This body holds a robot joint's motor, gear, brake and boards, and joins them to the next link. Datum: joint axis z, from the output face; the link lies toward +y.

- Gear: 110 mm across, z = 25 to 49; twelve M4 screws on a 102 mm circle reach 11 mm past it, and their heads stand down to z = 21. A band grips the mouth at 118 mm.
- Stator: 89 mm across, bonded, z = 54.5 to 77.5; windings 4 mm longer each way; leads rise at x = -44.
- Brake: 76 mm across, in the 4.5 mm below z = 88.5. Four M3 posts stand on that level at radius 49, at ±30° and ±150°; a heat sink takes two M3 at (-52, ±9).
- Boards: 110 mm across, above the brake, fitted from the top under a cap.
- Link: 108 mm spigot, 10 mm long, axis at z = 82, end at y = 64; twelve radial M4 screws; two 4 mm pins at x = ±48.
- Load at the link: 180 Nm peak from the motor, 242 Nm when the brake slips.
- 3,000 a year.

Two crossing barrels with a hollow between them would be slow to mill from solid. At 3,000 a year a gravity die pays its way, so the body is cast in A356, and only the seats, faces and holes are machined.

All seats on the joint axis are bored in line. From the mouth they step down, 110 mm for the gear and then 89.1 mm for the stator with its glue line. From the back, a 116 mm chamber ends on the deck at z = 88.5, with the brake's recess in it.

Walls are 4 mm at the mouth, chamber and collar. At the collar, 242 Nm gives about 8 MPa with the screw holes taken out. Behind the side port a full ring of metal stays up to z = 62, because the gear screws' threads need it.

The rim slopes by 18°. It passes over the port's top, at z = 140, and drops to 103 mm on the far side, where it opens the chamber to the hand.

The part in FreeCAD (millimetres):

```python
"""Large housing."""

import FreeCAD as App
import Part
from FreeCAD import Vector
from math import cos, radians, sin, tan

mouth, mouth_r, barrel_r, chamber_r, rim, top = 20, 59, 62, 58, 123, 151  # housing and cap
port_z, port_y, port_r, port_floor = 82, 64, 58, 52
collar, spigot_r, dowel_r, screw, collar_count = 10, 54, 48, 4, 12
ring_top, gear_top, gear_r = 24, 49, 55  # strain wave gear
gear_circle, gear_screw = 51, 35
stator_r, stack, winding, deck, lead_hole = 44.5, (54.5, 77.5), 4, 88.5, 10
disc_r = 38
post_r = 49
WAVE_HEIGHT = 2  # all wave springs work at one height
BOND = 0.05  # glue line
LEAD = 0.5  # lead-in chamfer
RIM_SLOPE = 18
CAST_DRAFT = 2
GEAR_SCREWS = 12
SCREW_RING = 13  # height of the housing's full wall round the gear screws' threads, behind the side port
POST_ANGLES = (30, -30, 150, -150)
HEAT_BRIDGE_X = (-56, -48, -16.5)
HEAT_SCREW_Y = 9
LINING = 0.5
DISC = 2
RESILIENT = WAVE_HEIGHT
BRAKE_RECESS = LINING + DISC + RESILIENT
lead_way = disc_r + 1 + lead_hole / 2  # a wall keeps the leads off the brake disc
PITCH = {2: 0.4, 3: 0.5, 4: 0.7, 5: 0.8, 6: 1, 8: 1.25, 10: 1.5}
CLEAR = {2: 2.4, 3: 3.4, 4: 4.5, 6: 6.6, 8: 9, 10: 11}
X, Y, Z = Vector(1, 0, 0), Vector(0, 1, 0), Vector(0, 0, 1)
UP, DOWN = App.Rotation(), App.Rotation(X, 180)


def polar(r, angle):
    return r * cos(radians(angle)), r * sin(radians(angle))


def circle_of(r, count, start=0):
    return [polar(r, start + 360 * k / count) for k in range(count)]


def turn(profile):
    """Revolves (r, z) points about Z."""
    points = [Vector(r, 0, z) for r, z in profile]
    return Part.Face(Part.makePolygon(points + points[:1])).revolve(Vector(), Z, 360)


def tap_drill(d):
    return round((d - PITCH[d]) * 10 + 0.01) / 10


def bore(place, d, depth, thread=0, kind="drill"):
    """A cutter for a hole that runs along the z of its place."""
    r = tap_drill(d) / 2 if thread else d / 2
    step = [(d / 2, thread), (r, thread)] if thread else []
    point = 0 if kind == "flat" else r * tan(radians(31))
    cutter = turn([(0, 0), (d / 2, 0), *step, (r, depth), (0, depth + point)])
    cutter.Placement = place
    return cutter


def tapped(place, d, length):
    return bore(place, d, length + 2 * PITCH[d], length)


def at(x, y, z, along):
    return App.Placement(Vector(x, y, z), along)


def radial(r, angle, z):
    """A place on a cylinder, its z pointing inward."""
    return at(0, 0, 0, App.Rotation(Z, angle)) * at(r, 0, z, App.Rotation(Y, -90))


def lean(height, angle):
    return height * tan(radians(angle))


def collar_holes():
    screws = [radial(port_r + 1, 360 * (k + 0.5) / collar_count, collar / 2) for k in range(collar_count)]
    dowels = [at(side * dowel_r, 0, 0, DOWN) for side in (1, -1)]
    return ([bore(port * p, CLEAR[screw], port_r - spigot_r + 1.5) for p in screws]
            + [bore(port * p, screw, collar / 2 + 0.5, kind="ream") for p in dowels])


def dowel_pads(depth):
    """Two ribs under the seat of a cast collar."""
    pad = turn([(0, 20), (7, 20), (7 + lean(depth + 20, CAST_DRAFT), -depth), (0, -depth)])
    pad = pad.translated(Vector(dowel_r + 3, 0, 0))
    return [pad, pad.rotated(Vector(), Z, 180)]


port = at(0, port_y, port_z, App.Rotation(X, -90))


def housing_outside():
    barrel = turn([(0, mouth), (mouth_r, mouth), (mouth_r, mouth + 2.5), (barrel_r, port_z - 6), (barrel_r, top), (0, top)])
    side_port = Part.makeCylinder(port_r, port_y + collar, Vector(0, 0, port_z), Y)
    above_rim = Part.makeBox(4 * barrel_r, 4 * barrel_r, top, Vector(-2 * barrel_r, -2 * barrel_r, 0))
    above_rim = above_rim.transformed(at(0, 0, rim, App.Rotation(X, RIM_SLOPE)).toMatrix())
    return barrel.fuse(side_port).cut(above_rim).removeSplitter()


def port_room():
    """The cored pocket behind the side port; its upper half opens into the board chamber."""
    depth, above = port_y - barrel_r / 2, collar
    room = turn([(0, above), (spigot_r - 3 + lean(above, CAST_DRAFT), above), (spigot_r - 3 - lean(depth, CAST_DRAFT), -depth), (0, -depth)])
    room = room.cut(dowel_pads(depth)).transformed(port.toMatrix())
    wall = turn([(0, 0), (mouth_r - 0.5, 0), (mouth_r - 0.5, gear_top + SCREW_RING), (port_floor, gear_top + 18), (port_floor, deck), (0, deck)])
    return room.cut(wall)


def housing_bores():
    """From the mouth: gear seat, stator seat, room for the winding, ledge and recess of the brake, deck, board chamber."""
    roof, seat = stack[1] + winding + 1, stator_r + BOND
    return [(gear_r + LEAD, mouth), (gear_r, mouth + LEAD), (gear_r, gear_top), (seat + LEAD, gear_top), (seat, gear_top + LEAD),
            (seat, stack[1]), (stator_r - 1, stack[1]), (stator_r - 1, roof), (disc_r - 4, roof), (disc_r - 4, deck - BRAKE_RECESS),
            (disc_r, deck - BRAKE_RECESS), (disc_r, deck), (chamber_r, deck), (chamber_r, top)]


def housing_holes():
    reach = ring_top + 1 + gear_screw - gear_top + 1.2
    gear_screws = circle_of(gear_circle, GEAR_SCREWS, 180 / GEAR_SCREWS)
    posts = [polar(post_r, a) for a in POST_ANGLES]
    return ([tapped(at(x, y, gear_top, UP), screw, reach) for x, y in gear_screws]
            + [tapped(at(x, y, deck, DOWN), 3, 5.5) for x, y in posts]
            + [tapped(at(x, y, deck, DOWN), 3, 7.5) for x, y in HEAT_SCREWS]
            + [bore(at(-lead_way, 0, deck, DOWN), lead_hole, deck - stack[1] - 2, kind="flat")]
            + collar_holes())


HEAT_SCREWS = [(sum(HEAT_BRIDGE_X[:2]) / 2, side * HEAT_SCREW_Y) for side in (1, -1)]

outside, pocket = housing_outside(), port_room()
collar_bore = turn([(0, collar), (spigot_r + LEAD, collar), (spigot_r, collar - LEAD), (spigot_r, 0), (0, 0)])
collar_bore.Placement = port

housing = outside.cut(pocket)
housing = housing.cut(turn([(0, mouth), *housing_bores(), (0, top)]))
housing = housing.cut(collar_bore).removeSplitter()
housing = housing.cut(housing_holes()).removeSplitter()

result = housing
Part.show(result)
```
